- Closes a miniature servo's gearbox, holds its shafts' upper ends and hangs it on its frame. 20,000 a year.
- Datum: middle of the servo's floor; x along, z up; mm.
- Sits at z = 16.1 on a 35.6 x 15 body, whose 33.18 x 12.88 spigot rises to 17.9, cut back 1.61 round the screws.
- Output, x = -6.1: wheel 12.6 across up to z = 23.25; bearing 10 across, z = 25.2 to 27.7, 76 N, 0.1 end float; 6 mm shaft passes out.
- Fixed 1.184 pins: x = 2.5, top 27.2, gears up to 24.95; x = 9.7, top 27.55, gears up to 25.9.
- Shaft places within 0.055.
- Four 1.6 screws from below at (±16.1, ±5.85), tips at 20.85.
- Four grommets at (±21.6, ±3.8), necks 4.4 across and 1.9 long, pushed in from the ends; plate underside z = 19.1.
- Label 7.6 x 11.9 x 0.15 on top.
- The arm's spline starts at z = 29.1.

One piece has to locate three shafts and carry the servo, so I mould it in PA6-GF30: stiff, light, and able to take screw threads without inserts. The mould parts under the flanges, and most walls, about 1 mm thick, have 0.5° of draft.

The bearing seat hangs inside the roof and is tied to both side walls, because it takes 76 N. Its shoulder touches only the outer ring, and the shaft has a 6.3 mm hole. The pins push into 1.177 mm blind sockets in bosses, braced by 0.8 mm ribs.

The output wheel nearly fills the width. The side walls are hollowed to 13.2 mm across there, which leaves about 0.24 mm beside the teeth and 0.9 mm of wall.

The flanges are 1.9 mm thick. Each 4.4 mm hole opens to the end through a 2.4 mm mouth, so a grommet squeezes in and stays. The screws reach 4.75 mm into tapered pilot holes, 1.3 mm nominal, and form their own thread. A shallow frame on top protects the label's edge.

CAD program (build123d, mm):

```python
"""Gear cover."""

from functools import cache
from math import radians, tan
from build123d import *

CASE_L, CASE_W, CASE_R = 35.6, 15, 0.9
SEAM_Z = 16.1  # upper seam
DRAFT = 0.5
WALL = 1.0
LEAD_IN = 0.3
FLANGE_X, FLANGE_Z, FLANGE_T, FLANGE_R = 24.6, 19.1, 1.9, 1.0
FORK_X, FORK_Y, FORK_D, FORK_MOUTH, FORK_R = 21.6, 3.8, 4.4, 2.4, 0.3
SHOULDER_Z, SHOULDER_END_Z, SHOULDER_R = 27.8, 24.9, 0.4
SHOULDER_X = -9.7
SHOULDER_STEP = [(9.3, SHOULDER_Z), (9.8, 27.0)]
PLATE_W, PLATE_Z, PLATE_R = 13.0, 28.3, 0.2
PLATE_X, RAMP_FOOT_X, RAMP_FOOT_Z = (-13.5, 14.4), (-15.0, 16.9), 24.0
PAD_X, PAD_Z = (2.75, 11.45), 28.9
LABEL_L, LABEL_W, LABEL_T, LABEL_R, LABEL_PLAY = 7.6, 11.9, 0.15, 0.5, 0.3
LABEL_X = sum(PAD_X) / 2
BOSS_D, BOSS_Z, BOSS_HOLE = 12.1, 28.65, 6.3
SCREW_X, SCREW_Y, SCREW_HOLE, SCREW_PILOT = 16.1, 5.85, 1.7, 1.3
SCREWS = [(i * SCREW_X, j * SCREW_Y) for i in (-1, 1) for j in (-1, 1)]
STAGE_1 = (0.3, 9, 39)
STAGE_4 = (0.4, 12, 31)


def centres(stage):
    return stage[0] * (stage[1] + stage[2]) / 2


OUTPUT_X = -6.1
MIDDLE_X = OUTPUT_X + centres(STAGE_4)
MOTOR_X = MIDDLE_X + centres(STAGE_1)  # the end pin stands over the motor
DECK_Z = 17.9
THRUST_H = 0.2
GEAR_GAP, GEAR_FLOAT = 0.4, 0.15  # between faces that pass each other, and along the pins
GEAR_1_Z = DECK_Z + THRUST_H
WHEEL_1_B = 1.25
WHEEL_2_Z, WHEEL_2_B = GEAR_1_Z + WHEEL_1_B + GEAR_GAP, 1.0
PINION_1_B = WHEEL_2_B + 2 * GEAR_GAP
PINION_3_Z = GEAR_1_Z + WHEEL_1_B + PINION_1_B
PINION_3_B = 2.5
SPIGOT_3_L = 1.3
WHEEL_3_Z = PINION_3_Z + PINION_3_B
CUP_H = WHEEL_3_Z - GEAR_GAP - WHEEL_2_Z
SPIGOT_2_L, PINION_2_B = 1.35, 2.65  # this pinion runs on past its wheel: its long bore keeps the stepped gear square
PINION_2_Z = WHEEL_2_Z + CUP_H - SPIGOT_2_L
PIN_SOCKET_D, PIN_FLOAT = 1.177, 0.2  # a push fit at both ends, formed by ground core pins
MIDDLE_PIN_Z, MIDDLE_PIN_L, END_PIN_Z, END_PIN_L = 16.2, 11, 20.55, 7
PIN_BOSS_D = 3.0
MIDDLE_BOSS_Z, END_BOSS_Z = WHEEL_3_Z + SPIGOT_3_L + GEAR_FLOAT, PINION_2_Z + SPIGOT_2_L + PINION_2_B + GEAR_FLOAT
OUTPUT_Z = 15.8
COLLAR_TOP = 9.4
UPPER_BEARING = (6, 10, 2.5)
UPPER_BEARING_Z = OUTPUT_Z + COLLAR_TOP
RING_T, RING_RELIEF = 0.45, 0.1
END_FLOAT = 0.1  # the outer rings are a push fit, each against a shoulder, so that the cover lifts off
COVER_ROOM_L, COVER_ROOM_W, COVER_POST_R = 33.3, CASE_W - 2 * WALL, 1.55
SCALLOP_D, SCALLOP_TOP, PILOT_TOP, RIB_T = 13.2, 23.7, 23.4, 0.8
CORING_X, CORING_Y, CORING_D = -12.2, 3.9, 1.7
ON_FLOOR = (Align.CENTER, Align.CENTER, Align.MIN)
HANGING = (Align.CENTER, Align.CENTER, Align.MAX)


def corner_blocks(radius):
    """Four blocks that reach this far in from the case screws and fill the corners behind them."""
    with BuildSketch() as blocks:
        with GridLocations(2 * (SCREW_X + 5 - radius), 2 * (SCREW_Y + 5 - radius), 2, 2):
            RectangleRounded(10, 10, radius)
    return blocks.sketch


def room_outline(length, width, post_r):
    with BuildSketch() as outline:
        Rectangle(length, width)
        add(corner_blocks(post_r), mode=Mode.SUBTRACT)
    return outline.sketch


def drafted(height):
    return height * tan(radians(DRAFT))


@cache
def cover_skin():
    half = CASE_L / 2
    with BuildPart() as shoulder:
        with BuildSketch(Plane.XY.offset(FLANGE_Z)):
            RectangleRounded(CASE_L, CASE_W, CASE_R)
        extrude(amount=PAD_Z - FLANGE_Z, taper=DRAFT)
        with BuildSketch(Plane.XZ):
            Polygon((-half, FLANGE_Z), (half, FLANGE_Z), (half, SHOULDER_END_Z), *SHOULDER_STEP[::-1],
                    (SHOULDER_X, SHOULDER_Z), (-half, SHOULDER_END_Z), align=None)
        extrude(amount=CASE_W, both=True, mode=Mode.INTERSECT)
        fillet([e for e in shoulder.edges() if e.bounding_box().min.Z > FLANGE_Z + 1
                and (abs(e.center().Y) > 1 or abs(e.center().X) > half - 1)], SHOULDER_R)

    with BuildPart() as plate:
        with BuildSketch(Plane.XY.offset(RAMP_FOOT_Z)):
            Rectangle(CASE_L, PLATE_W)
        extrude(amount=PAD_Z - RAMP_FOOT_Z, taper=DRAFT)
        with BuildSketch(Plane.XZ):
            Polygon((RAMP_FOOT_X[0], RAMP_FOOT_Z), (RAMP_FOOT_X[1], RAMP_FOOT_Z), (PLATE_X[1], PLATE_Z), (PLATE_X[0], PLATE_Z), align=None)
        extrude(amount=CASE_W, both=True, mode=Mode.INTERSECT)
        fillet([e for e in plate.edges() if e.center().Z > RAMP_FOOT_Z + 1], PLATE_R)

    with BuildPart() as pad:
        with BuildSketch(Plane.XY.offset(RAMP_FOOT_Z)):
            with Locations((LABEL_X, 0)):
                Rectangle(PAD_X[1] - PAD_X[0] + 2 * drafted(PAD_Z - RAMP_FOOT_Z), PLATE_W)
        extrude(amount=PAD_Z - RAMP_FOOT_Z, taper=DRAFT)
        fillet(pad.faces().sort_by(Axis.Z)[-1].edges(), PLATE_R / 2)
        with BuildSketch(Plane.XY.offset(PAD_Z)):
            with Locations((LABEL_X, 0)):
                RectangleRounded(LABEL_L + LABEL_PLAY, LABEL_W + LABEL_PLAY, LABEL_R)
        extrude(amount=-LABEL_T, mode=Mode.SUBTRACT)

    with BuildPart() as flanges:
        with BuildSketch(Plane.XY.offset(FLANGE_Z)):
            RectangleRounded(2 * FLANGE_X, CASE_W, FLANGE_R)
        extrude(amount=FLANGE_T, taper=DRAFT)
        with BuildSketch(Plane.XY.offset(FLANGE_Z)) as forks:
            with GridLocations(2 * FORK_X, 2 * FORK_Y, 2, 2):
                Circle(FORK_D / 2)
            with GridLocations(2 * FLANGE_X, 2 * FORK_Y, 2, 2):
                Rectangle(2 * (FLANGE_X - FORK_X), FORK_MOUTH)
            fillet([v for v in forks.vertices() if FORK_X + 1 < abs(v.X) < FLANGE_X], 2 * FORK_R)
        extrude(amount=FLANGE_T, mode=Mode.SUBTRACT)
        fillet([e for e in flanges.edges() if abs(e.center().X) > FLANGE_X - 0.1 and e.bounding_box().size.Z > 1
                and abs(e.center().Y) < FORK_Y + FORK_MOUTH], FORK_R)

    with BuildPart() as skin:
        with BuildSketch(Plane.XY.offset(SEAM_Z)):
            RectangleRounded(CASE_L, CASE_W, CASE_R)
        extrude(amount=FLANGE_Z - SEAM_Z)
        add([shoulder.part, plate.part, pad.part, flanges.part])
        with Locations((OUTPUT_X, 0, PLATE_Z)):
            Cylinder(BOSS_D / 2, BOSS_Z - PLATE_Z, align=ON_FLOOR)
        fillet(skin.faces().filter_by(lambda f: abs(f.center().Z - BOSS_Z) < 0.01).edges(), PLATE_R / 2)
    return skin.part


@cache
def cover_room():
    """All that is hollow in the gear cover"""
    _, seat_d, seat_h = UPPER_BEARING
    seat_z = UPPER_BEARING_Z + END_FLOAT
    half, roof = COVER_ROOM_L / 2, PLATE_Z - WALL
    with BuildPart() as room:
        # the walls and the roof follow the skin
        extrude(Plane.XY.offset(SEAM_Z) * room_outline(COVER_ROOM_L, COVER_ROOM_W, COVER_POST_R), roof - SEAM_Z, dir=(0, 0, 1), taper=DRAFT)
        with BuildSketch(Plane.XZ):
            Polygon((-half, SEAM_Z), (half, SEAM_Z), (half, SHOULDER_END_Z - 0.8 * WALL),
                    *[(x - WALL / 2, z - WALL) for x, z in SHOULDER_STEP[::-1]],
                    (SHOULDER_X, SHOULDER_Z - WALL), (-half, SHOULDER_END_Z - 0.8 * WALL), align=None)
        extrude(amount=CASE_W, both=True, mode=Mode.INTERSECT)
        with BuildSketch(Plane.XZ):
            Polygon((OUTPUT_X, RAMP_FOOT_Z), (PLATE_X[1], RAMP_FOOT_Z), (PLATE_X[1], roof - 1.4 * WALL),
                    (PLATE_X[1] - 0.8 * WALL, roof), (OUTPUT_X, roof), align=None)
        extrude(amount=PLATE_W / 2 - WALL, both=True)
        # the side walls give way to the output wheel
        with Locations((OUTPUT_X, 0, SEAM_Z)):
            Cone(SCALLOP_D / 2, SCALLOP_D / 2 - drafted(SCALLOP_TOP - SEAM_Z), SCALLOP_TOP - SEAM_Z, align=ON_FLOOR)
        # bearing boss, tied to both walls
        with BuildSketch(Plane.XY.offset(seat_z)):
            with Locations((OUTPUT_X, 0)):
                Circle(seat_d / 2 + WALL)
                Rectangle(seat_d * 0.7, CASE_W)
        extrude(amount=seat_h, mode=Mode.SUBTRACT)
        # pin bosses, each tied by a rib
        pins = ((MIDDLE_X, MIDDLE_BOSS_Z, MIDDLE_PIN_Z + MIDDLE_PIN_L), (MOTOR_X, END_BOSS_Z, END_PIN_Z + END_PIN_L))
        for x, boss_z, _ in pins:
            with Locations((x, 0, boss_z)):
                Cylinder(PIN_BOSS_D / 2, roof - boss_z, align=ON_FLOOR, mode=Mode.SUBTRACT)
            with Locations(((OUTPUT_X + x) / 2, 0, boss_z + LEAD_IN)):
                Box(x - OUTPUT_X, RIB_T, seat_h, align=ON_FLOOR, mode=Mode.SUBTRACT)
        for x, boss_z, pin_top in pins:
            with Locations((x, 0, boss_z)):
                Cylinder(PIN_SOCKET_D / 2, pin_top + PIN_FLOAT - boss_z, align=ON_FLOOR)
                Cone(PIN_SOCKET_D / 2 + LEAD_IN / 2, PIN_SOCKET_D / 2, LEAD_IN, align=ON_FLOOR)
        # bearing seat, whose shoulder meets the outer ring only, and the shaft's hole
        with Locations((OUTPUT_X, 0, seat_z)):
            Cylinder(seat_d / 2, seat_h, align=ON_FLOOR)
            Cone(seat_d / 2 + 0.1, seat_d / 2, LEAD_IN, align=ON_FLOOR)
            Cylinder(seat_d / 2 - 1.5 * RING_T, seat_h + RING_RELIEF, align=ON_FLOOR)
            Cylinder(BOSS_HOLE / 2, BOSS_Z - seat_z, align=ON_FLOOR)
        # the corners behind the bearing boss are cored out
        with Locations((CORING_X, CORING_Y, roof), (CORING_X, -CORING_Y, roof)):
            Cylinder(CORING_D / 2, roof - SCALLOP_TOP, align=HANGING)
        # pilot holes of the case screws
        with Locations(*[(x, y, SEAM_Z) for x, y in SCREWS]):
            Cone(SCREW_PILOT / 2 + drafted(3), SCREW_PILOT / 2 - drafted(PILOT_TOP - SEAM_Z - 3), PILOT_TOP - SEAM_Z, align=ON_FLOOR)
            Cone(SCREW_HOLE / 2, SCREW_PILOT / 2, LEAD_IN, align=ON_FLOOR)
    return room.part


with BuildPart() as cover:
    add(cover_skin())
    add(cover_room(), mode=Mode.SUBTRACT)

result = cover.part
```
